Four posts hold the top deck of a 1.4 m tower over its base plate, and everything in the column hangs on them. Heights are from the post's lower end.

- Base plate and deck are both 12.7 mm thick, 1,222 mm apart, each with a hole for an M8 × 30 screw on the post's axis.
- Two equipment trays are fixed to opposite sides, each with M5 at about 274, 624 and 944 mm.
- The outer side takes cladding with four M6 screws between 199 and 1,044 mm. It also takes three M8 handle studs at 770, 942 and 1,114 mm.
- Heights must be adjustable at assembly.
- Each handle stud has a foot 25.4 mm across flats. Worst load: 200 N sideways on one stud, 131 mm out from its foot.
- Yearly need: 400 posts.

Thirteen threaded points on three sides, all adjustable in height, call for slots instead of tapped holes. A 30 × 30 mm slotted profile in 6063-T6 gives them, with nuts that slide in from the end. The only work left is to saw it to 1,222 mm and tap both ends.

The 6.8 mm core is the tapping size for M8. The threads are 22 mm deep, and the end screws reach 17.3 mm into them.

The handle decides the slot. Its load makes 200 × 0.131 = 26 N m, which pulls the stud with 26 / 0.0127 = 2.06 kN. A 22 mm long nut spreads this over two lips 2.2 mm thick, 1,030 N each. Each lip bends with about 1,030 × 2.8 / 17.7 = 163 MPa. 6063-T6 is sure to bear 170 MPa, so this is tight and needs a load test.

The part in build123d (millimetres):

```python
"""Upright."""

from build123d import *

UPRIGHT = 30
UPRIGHT_L = 1222
UPRIGHT_TAP = 22
SLOT_W, SLOT_LIP, SLOT_ROOM, SLOT_DEPTH, UPRIGHT_CORE, UPRIGHT_CORNER = 8.2, 2.2, 16.5, 9, 6.8, 2
DOWN = (Align.CENTER, Align.CENTER, Align.MAX)
FLIP = Rot(180, 0, 0)


def upright_section():
    face, lip, floor = UPRIGHT / 2, UPRIGHT / 2 - SLOT_LIP, UPRIGHT / 2 - SLOT_DEPTH
    half = [(face, SLOT_W / 2), (lip, SLOT_W / 2), (lip, SLOT_ROOM / 2), (floor + 4, SLOT_ROOM / 2), (floor, SLOT_ROOM / 2 - 4)]
    with BuildSketch() as section:
        RectangleRounded(UPRIGHT, UPRIGHT, UPRIGHT_CORNER)
        with PolarLocations(0, 4):
            Polygon(*[(x, -y) for x, y in half[::-1]], *half, align=None, mode=Mode.SUBTRACT)
        Circle(UPRIGHT_CORE / 2, mode=Mode.SUBTRACT)
    return section.sketch


with BuildPart() as upright:
    extrude(upright_section(), amount=UPRIGHT_L)
    with Locations(Pos(0, 0, UPRIGHT_L), FLIP):
        Cylinder(4, UPRIGHT_TAP, align=DOWN, mode=Mode.SUBTRACT)  # M8

result = upright.part
```
